Job: join the negative button of a lithium-ion cell to the circuit board in front of it. All sizes in mm from the centre of the button's face, x away from the cell, z up.

- Button: 4 in diameter, nickel, weldable. The cell can't stand a soldering iron.
- Cell cap: 0.6 behind the button's face, positive, under 0.25 of insulating sheet. The part must not press on it.
- Board: top at z −3.55, front edge at x 1.15; solder pad centred at x 3.7.
- A plastic rib crosses below, x −0.1 to 0.9, top at z −4.05.
- Current: 1 A continuous at 45 °C, under 3.5 A/mm².
- The cell may shift 0.25 along x in a drop, and the joints must not tear.
- 200,000 a year, one per pack.

Button and pad face at right angles, so a strip with one bend joins them. Nickel silver, 3 x 0.15 mm, can be spot-welded to the button, which keeps an iron off the cell, and soldered to the board. It carries 2.2 A/mm² at 1 A.

The upright stands 5.55 mm high, from the board's top to the top of the button, so the weld can use the button's full height. It lies flat on the button's face, 0.35 mm clear of the sheet over the cap.

The foot reaches to x 5.2. About 4 mm of it rests on the board, and it passes 0.5 mm above the rib.

The thin upright bends when the cell shifts, but it doesn't spring back. With the button's full height welded, 1.55 mm of it is free down to the board, and a shift of 0.25 mm strains it by up to 3 x 0.15 x 0.25 / 1.55² = 4.7%, far past yield. Soft strip stands that for a few drops; hard strip may crack, so the strip must be ordered annealed. At about 300 MPa it yields under 300 x 3 x 0.15² / 4 = 5 N·mm, which loads the joints with about 2 x 5 / 1.55 = 6.5 N, little for a spot weld or a soldered foot. The bend has an inside radius of 0.3 mm, twice the thickness, and all four tips are rounded to 0.5 mm. The blank is about 10.4 mm long.

The model, in FreeCAD:

```python
"""Negative lead."""

import math

import FreeCAD as App
import Part
from FreeCAD import Vector

PROUD = 0.3
FLOOR = 1
BAY_FLOOR = 1.7  # thickness of the plastic case under the board
SEAT_H = 0.6
TAPE_T = 0.6
CELL_L = 50
CELL_T = 10.5
CELL_X = -36.5
BUTTON_D = 4
BUTTON_H = 0.6
LEAD_W = 3
LEAD_T = 0.15
LEAD_R = 0.3
LEAD_TIP_R = 0.5
FOOT_X = 17.8
BOARD_T = 1
FLOOR_Z, BAY_Z = PROUD + FLOOR, PROUD + BAY_FLOOR
CELL_Z = FLOOR_Z + TAPE_T + CELL_T / 2
CAP_X = CELL_X + CELL_L
BOARD_Z = BAY_Z + SEAT_H
BOARD_TOP = BOARD_Z + BOARD_T
DROP = CELL_Z - BOARD_TOP
TIP_X = FOOT_X - CAP_X - BUTTON_H + LEAD_W / 2
BEND = LEAD_T + LEAD_R  # outside radius of the bend


def point(x, z):
    return Vector(x, -LEAD_W / 2, z)


def bend_middle(radius):
    offset = radius * math.sqrt(0.5)
    return point(BEND - offset, BEND - DROP - offset)


outside = [point(BEND, -DROP), point(0, BEND - DROP)]
inside = [point(LEAD_T, BEND - DROP), point(BEND, LEAD_T - DROP)]
top = [point(0, BUTTON_D / 2), point(LEAD_T, BUTTON_D / 2)]
tip = [point(TIP_X, LEAD_T - DROP), point(TIP_X, -DROP)]

profile = Part.Wire([
    Part.LineSegment(tip[1], outside[0]).toShape(),
    Part.Arc(outside[0], bend_middle(BEND), outside[1]).toShape(),
    Part.LineSegment(outside[1], top[0]).toShape(),
    Part.LineSegment(top[0], top[1]).toShape(),
    Part.LineSegment(top[1], inside[0]).toShape(),
    Part.Arc(inside[0], bend_middle(LEAD_R), inside[1]).toShape(),
    Part.LineSegment(inside[1], tip[0]).toShape(),
    Part.LineSegment(tip[0], tip[1]).toShape(),
])
lead = Part.Face(profile).extrude(Vector(0, LEAD_W, 0))

# only the corner edges at the two ends are as short as the lead is thick
corners = [e for e in lead.Edges if abs(e.Length - LEAD_T) < 1e-6]
lead = lead.makeFillet(LEAD_TIP_R, corners)

result = lead
Part.show(result)
```
